- Floor of a pull-out drawer that carries a motor-driven sample carousel out of a laboratory robot.
- Datum: front face (x, rearward), centre line (y), underside (z).
- Runs between two telescopic slides 178.6 mm apart; their M4 threads lie at x 65, 265 and 465, z 20.
- Carousel drive on three M5 spacers: (300, 0), (240, 26), (240, −26).
- Front panel and bow handle are held at the front face by M5 screws at y −79, z 21 and 116.
- A latch bolt, made for a 6 mm hole, drops at (529, −36); the latch's slot is 16 wide and 5 high.
- Also carries a rear wall (M3 at x 356, y ±50) and a switch magnet (M3 at x 497, y −6 and 18).
- A 5 mm motor lead comes up at (168, −60).
- Load: about 2 kg, and a 20 N pull. The machine's deck lies 10 mm below.
- 150 a year.

Everything the drawer carries meets in this one piece, so I make it from a single sheet: 3 mm aluminium 5052, cut by laser, bent and powder coated. No tool has to be paid for at 150 a year.

The two sides are bent up 38 mm and lie against the slides, which hold the tray along nearly its whole length even when it is pulled out. The floor only has to span 178.6 mm. Taking 20 N on a strip 100 mm wide, the stress is 20 × 178.6 / 4 / 150 = 6 MPa.

The front is bent up to 160 mm and is 199 mm wide above the floor, so it backs the panel and takes both handle screws. The pull goes straight into the tray.

At the rear a tongue 14 mm wide runs into the latch with 1 mm free at each side, and has a 6 mm hole for the bolt. A 28 × 12 mm slot lets the motor lead up through the floor. The M3 threads are cut straight into the sheet.

The part in CadQuery (millimetres):

```python
"""Drawer tray. x counts rearward from the machine's middle, so the tray's front face lies at x = -553. y counts from the drawer's middle and z from the tray's underside; the latch's bolt drops through its tongue."""

import cadquery as cq

CLEAR = {2: 2.4, 2.5: 2.9, 3: 3.4, 4: 4.5, 5: 5.5, 6: 6.6, 8: 9, 10: 11}  # ISO 273 medium clearance holes

WIDTH = 1120
COVER_X = 482
COVER_DEPTH = WIDTH / 2 - COVER_X
RECESS = 11.5
INSERT_T, PANE_T = 1.5, 3
DRAWER_Y = -164
SWITCH_HOLES = 24
DRAWER_SWITCH = (-36, -158)
DRIVE_FEET = [(-34, 0), (26, -26), (26, 26)]
SLIDE_L = 500
SLIDE_T = 12.7
SLIDE_Z = 100
SLIDE_X = -288
SLIDE_SPAN = 204
SLIDE_SCREWS = (-200, 0, 200)
DRAWER_T, DRAWER_FLOOR, DRAWER_X = 3, 80, COVER_X + COVER_DEPTH - RECESS + PANE_T + INSERT_T
HANDLE_Y = -243
HANDLE_Z = (101, 196)
DRAWER_WALL_SCREWS = [(-197, -50), (-197, 50)]
OUTPUT_X = -287
OUTPUT_FEET = [(OUTPUT_X - u, -v) for u, v in DRIVE_FEET]
DRAWER_LEAD_UP = (-385, -60)
DRAWER_ACTUATOR = (-56, DRAWER_SWITCH[1] - DRAWER_Y)
DRAWER_ACTUATOR_SCREWS = [(DRAWER_ACTUATOR[0], DRAWER_ACTUATOR[1] + s * SWITCH_HOLES / 2) for s in (-1, 1)]
LATCH_AT = (-24, -200)
TONGUE_W = 14

t, half, front = DRAWER_T, SLIDE_SPAN / 2 - SLIDE_T, -DRAWER_X
along_y = (False, True, False)

# Floor and side walls, bent from one sheet
start, end = front + 2 * t + 1, SLIDE_X + SLIDE_L / 2 - 10
channel = (
    cq.Workplane("XY", origin=(start, 0, 0))
    .box(end - start, 2 * half, 38, centered=along_y)
    .edges("|X and <Z")
    .fillet(2 * t)
    .cut(
        cq.Workplane("XY", origin=(start, 0, t))
        .box(end - start, 2 * (half - t), 38 - t, centered=along_y)
        .edges("|X and <Z")
        .fillet(t)
    )
)

# Bent lip that joins the floor to the front
lip_w = 2 * (half - 2 * t - 1)
lip = (
    cq.Workplane("XY", origin=(front, 0, 0))
    .box(20, lip_w, 20, centered=along_y)
    .edges("<X and <Z")
    .fillet(2 * t)
    .cut(
        cq.Workplane("XY", origin=(front + t, 0, t))
        .box(20 - t, lip_w, 20 - t, centered=along_y)
        .edges("<X and <Z")
        .fillet(t)
    )
)

# Front plate
plate = (
    cq.Workplane("XY", origin=(front, 0, 10))
    .box(t, 2 * (half + 10), 150, centered=along_y)
    .edges("|X")
    .fillet(3)
)

# Latch tongue
tongue = (
    cq.Workplane("XY", origin=(LATCH_AT[0] - 40, LATCH_AT[1] - DRAWER_Y, 0))
    .box(48, TONGUE_W, t, centered=along_y)
    .edges("|Z")
    .fillet(4)
)

tray = channel.union(lip).union(plate).union(tongue)

# Slide screws, through both side walls
tray = tray.cut(
    cq.Workplane("XZ", origin=(SLIDE_X, 0, SLIDE_Z - DRAWER_FLOOR))
    .pushPoints([(u, 0) for u in SLIDE_SCREWS])
    .circle(CLEAR[4] / 2)
    .extrude(SLIDE_SPAN / 2, both=True)
)

# Handle screws
tray = tray.cut(
    cq.Workplane("YZ", origin=(front, 0, 0))
    .pushPoints([(HANDLE_Y - DRAWER_Y, z - DRAWER_FLOOR) for z in HANDLE_Z])
    .circle(CLEAR[5] / 2)
    .extrude(t)
)

# Floor: latch bolt, lead slot, output feet and M3 threads
floor = cq.Workplane("XY")
tray = (
    tray.cut(floor.pushPoints([(LATCH_AT[0], LATCH_AT[1] - DRAWER_Y)]).circle(6 / 2).extrude(t))
    .cut(floor.pushPoints([DRAWER_LEAD_UP]).slot2D(16 + 12, 12).extrude(t))
    .cut(floor.pushPoints(OUTPUT_FEET).circle(CLEAR[5] / 2).extrude(t))
    .cut(floor.pushPoints(DRAWER_WALL_SCREWS + DRAWER_ACTUATOR_SCREWS).circle(3 / 2).extrude(t))
)

result = tray
```
